- A finger presses it to release the front lever of a drive carrier; 20 000 a year.
- Datum: x from the carrier's middle, y back from the button's face, z from mid height.
- Pivot: upright 1.95 mm pin at x −23.5, y 5.5, in ears 11.5 apart.
- Lever: its end is at x −22.8. Its catch, z ±1.7, must be held at x −23.9 to −23.1, from y 1.25 back, and let go when the button is pressed.
- Return spring: 3 mm outside, 2.2 inside, axis x −28.1, seated on the carrier's block at y 12.1; about 5 N.
- Block: front face y 12.1, with a window at x −24.25 to −20.2, 2.6 high about z 4.2, which may serve as a stop.
- Lock cam, when locked: front face y 9.7, x up to −31.1, z −2.3 to 2.7. It must block the button.
- Opening's left edge: x −35.85. Hard press: 50 N.

A rocking button lets the catch pull straight through the pivot: it hooks at x −23.9 to −23.1, centred on the pin at −23.5, so a tug on the lever does not turn it.

The face is 1.2 mm thick and its right edge lies at x −23.1. Pressed through 16 degrees, the edge's rear corner moves 1.2 mm left and clears the 0.8 mm hook by 0.4 mm.

A leg at the left ends at y 9.3. Unlocked, it lands on the block and ends the stroke. Locked, it meets the cam after 0.4 mm, about 2 degrees, and the catch stays hooked. It stands near the far end, so 50 N even at the face's left edge, 9.4 mm from the pin, puts only some 45 N on the cam, which the leg's outer corner meets 10.4 mm from the pin.

A tail in the block's window sets the rest position, and a peg centres the spring. Zinc die casting forms all this in one piece, with 1.5 degrees of draft on lugs and leg. The pivot is reamed before painting, and masked to stay bare for earth.

The part in CadQuery (millimetres):

```python
"""Button."""

from math import radians, tan
import cadquery as cq

CAM_Y = 9.7
FACE_H = 17
FACE_T = 1.2
FACE_R = 1.1
DRAFT = 1.5
RIM_DEPTH = 3.4
BUTTON_X, RIB_X, RIB, RIB_H, LEG_X = (-32.9, -23.1), -31.1, (1.8, 6.9), 0.4, -34
PIVOT_D = 2
PIN_Y = 5.5
BUTTON_PIN_X = -23.5
LUG_R = 2.2
LUG_Z = (2.6, 5.75)
LEG_H = 10.6
BUTTON_SPRING_X = -28.1
PEG_D = 2
BLOCK_BACK = 13.6


def lugs(outline, heights, root, angle):
    """A mirrored pair of cast lugs, drafted from the plane y = root."""
    low, high = heights
    lean = (BLOCK_BACK - root) * tan(radians(angle))
    wedge = (
        cq.Workplane("YZ")
        .polyline([(root, low), (BLOCK_BACK, low + lean), (BLOCK_BACK, high - lean), (root, high)])
        .close()
        .extrude(50, both=True)
    )
    return outline.intersect(wedge).mirror("XY", union=True)


def face_plate(left, right, depth):
    """The channel that lever and button share: a face with a rim above and below."""
    h, lean = FACE_H / 2, (depth - FACE_T) * tan(radians(DRAFT))
    return (
        cq.Workplane("YZ", origin=(left, 0, 0))
        .moveTo(0, 0)
        .lineTo(FACE_T, 0)
        .lineTo(FACE_T, h - 1.1)
        .lineTo(depth, h - 1.1 + 1.5 * lean)
        .lineTo(depth, h - lean)
        .lineTo(FACE_T, h)
        .lineTo(FACE_R, h)
        .tangentArcPoint((-FACE_R, -FACE_R))
        .close()
        .extrude(right - left)
        .mirror("XY", union=True)
    )


def cast_button():
    """Origin: on its face, in the middle of the carrier."""
    left, right = BUTTON_X
    knuckle = (
        cq.Workplane("XY", origin=(BUTTON_PIN_X, PIN_Y, 0))
        .circle(LUG_R)
        .extrude(FACE_H / 2, both=True)
        .polyline([(-2.6, FACE_T - PIN_Y), (0.4, FACE_T - PIN_Y), (0.5, 0), (-LUG_R, 0.2)])
        .close()
        .extrude(FACE_H / 2, both=True)
    )
    # pressed, it lands on the block, or on the locked cam
    leg = (
        cq.Workplane("XY")
        .polyline([(left, FACE_T), (left + 1.6, FACE_T), (LEG_X + 1.3, CAM_Y - 0.4), (LEG_X, CAM_Y - 0.4)])
        .close()
        .extrude(FACE_H / 2, both=True)
    )
    # at rest, this tail lies against a window's edge in the block
    tail = (
        cq.Workplane("ZX", origin=(BUTTON_PIN_X, PIN_Y, sum(LUG_Z) / 2))
        .rect(2.4, 1.8)
        .extrude(BLOCK_BACK - 0.4 - PIN_Y, taper=DRAFT)
    )
    peg = (
        cq.Workplane("ZX", origin=(BUTTON_SPRING_X, FACE_T, 0))
        .circle(PEG_D / 2)
        .extrude(1.5, taper=8)
    )
    rib = (
        cq.Workplane("XZ", origin=(RIB_X, 0, 0))
        .placeSketch(cq.Sketch().rect(*RIB).vertices().fillet(0.6))
        .extrude(RIB_H, taper=20)
    )
    # the inside corners at the feet of the leg and the lugs
    roots = cq.selectors.BoxSelector(
        (left - 0.5, FACE_T - 0.01, -LEG_H / 2), (BUTTON_PIN_X - LUG_R, FACE_T + 0.01, LEG_H / 2)
    )
    return (
        face_plate(left, right, RIM_DEPTH)
        .union(lugs(knuckle, LUG_Z, FACE_T, DRAFT))
        .union(lugs(leg, (-1, LEG_H / 2), FACE_T, DRAFT))
        .union(tail)
        .union(peg)
        .edges("|Z")
        .edges(roots)
        .fillet(0.3)
        .union(rib)
    )


pivot = (
    cq.Workplane("XY", origin=(BUTTON_PIN_X, PIN_Y, 0))
    .circle(PIVOT_D / 2)
    .extrude(FACE_H, both=True)
)

result = cast_button().cut(pivot)
```
